- Bearing and seal carrier for the output hub of a small worm drive; one at each end of the hub.
- Hub: hardened steel, 4.98 mm diameter, with a 5.8 mm shoulder that runs against the bearing's inner face.
- Seat in the housing: 7.0 mm bore, 2.3 mm deep, ending at a lip of 5.4 mm bore on the outside.
- Radial load at peak torque: 246 N on each, with about 70 N along the axis. In the worst joint the hub is also tilted by 4.2 N m.
- Speed up to 110°/s, in short strokes both ways.
- Grease must stay in and workshop dust out.
- No room for a separate seal outside the lip.
- Needed: 2,800 a year.

At 110°/s the hub's surface moves at only about 5 mm/s, but the load is high for a 1 mm radial space. That suits a plain bearing, here in phosphor bronze, turned from bar with seat, bore and gland in one chucking so that they run true.

The bush is 2.3 mm long with a 5.0 mm bore. Its outside is 6.98 mm, which leaves 0.02 mm for retaining compound; the compound also seals the seat. Lip and shoulder hold it captive.

The seal has to share the length. A gland 0.65 mm wide and 0.4 mm deep at the outer end takes an O-ring of 0.5 mm cord, squeezed by a fifth. That leaves 1.65 mm of bearing: 246 / (1.65 × 5) = 30 MPa from torque. Tilting adds 4.2 N m / 6.25 mm = 672 N, or 81 MPa; its wear needs a test. The inner face takes the hub's axial push. A lead-in at the gland end helps the bush into its seat.

The part in CadQuery (millimetres):

```python
"""Small wheel bush, along Z from its thrust face.

It is shaped by hub_d, BEARING_W, BOND, GLAND_W, GLAND_DEPTH and LEAD_IN; the other sizes belong to the rest of the drive.
"""

import cadquery as cq

BEARING_W = 2.3
BOND = 0.02  # play in a seat, which retaining compound fills and seals
GLAND_W = 0.65
GLAND_DEPTH = 0.4
LEAD_IN = 0.3

hub_d = 5  # bore of the wheel's bushes
bearing_d = hub_d + 2


def wheel_bush_outline():
    """From the thrust face to the end with the seal's gland, which has the lead-in."""
    r = (bearing_d - BOND) / 2
    return [(r, 0), (r, BEARING_W - LEAD_IN), (r - LEAD_IN / 3, BEARING_W)]


result = (
    cq.Workplane("XZ")
    .polyline([(hub_d / 2, 0), *wheel_bush_outline(), (hub_d / 2, BEARING_W)])
    .close()
    .revolve(360, (0, 0), (0, 1))
    .faces(">Z")
    .workplane(origin=(0, 0, BEARING_W))
    .hole(hub_d + 2 * GLAND_DEPTH, GLAND_W)
)
```
